On a model-size boat's 4 mm propeller shaft, axial thrust has to reach the bearings at two places, and one design should serve both. Going ahead, it passes from an M4 nut, 7 mm across flats, to the 9.5 mm flange of a plain plastic bush; the space is 5.1 mm long, including 0.1 mm of end play, and the bush stands still.

Going astern, it passes from a 14 mm coupling hub to the inner ring of a 684 ball bearing, 5 mm away. That ring is 5.6 mm across, and the fixed outer parts begin at 5.8 mm. Thrust is 40 N at most, speed 7,000 rpm. The aft place is under fresh water. With two per boat we need 600 a year.

The two places want opposite faces: a broad one to rub on the plastic bush, and a small one that touches only the bearing's inner ring. One stepped ring gives both: its flange meets the bush at one place, and its neck meets the bearing at the other.

The flange is 9 mm across and 2 mm thick. On the bush it has about 50 mm² of contact, so 40 N is 0.8 MPa. The neck is 5.6 mm across, the same as the inner ring, and stays off the fixed parts outside it. There the pressure is 40 / 11.4 = 3.5 MPa, with no sliding.

Total length is 5 mm, which leaves the 0.1 mm of play at the bush. The 4.1 mm bore slips over the shaft. I turn it from C360 brass bar, which cuts cleanly and stands fresh water.

The part in CadQuery (millimetres):

```python
"""Thrust spacer."""

import cadquery as cq

SPACER_D, SPACER_BORE, SPACER_L, SPACER_FLANGE = 5.6, 4.1, 5, (9, 2)  # its neck bears on the bearing's inner ring, its flange on the bush

spacer = (
    cq.Workplane("XY")
    .circle(SPACER_D / 2)
    .extrude(SPACER_L)
    .union(
        cq.Workplane("XY", origin=(0, 0, SPACER_L))
        .circle(SPACER_FLANGE[0] / 2)
        .extrude(-SPACER_FLANGE[1])
    )
    .faces(">Z")
    .workplane(origin=(0, 0, SPACER_L))
    .hole(SPACER_BORE)
)

result = spacer
```
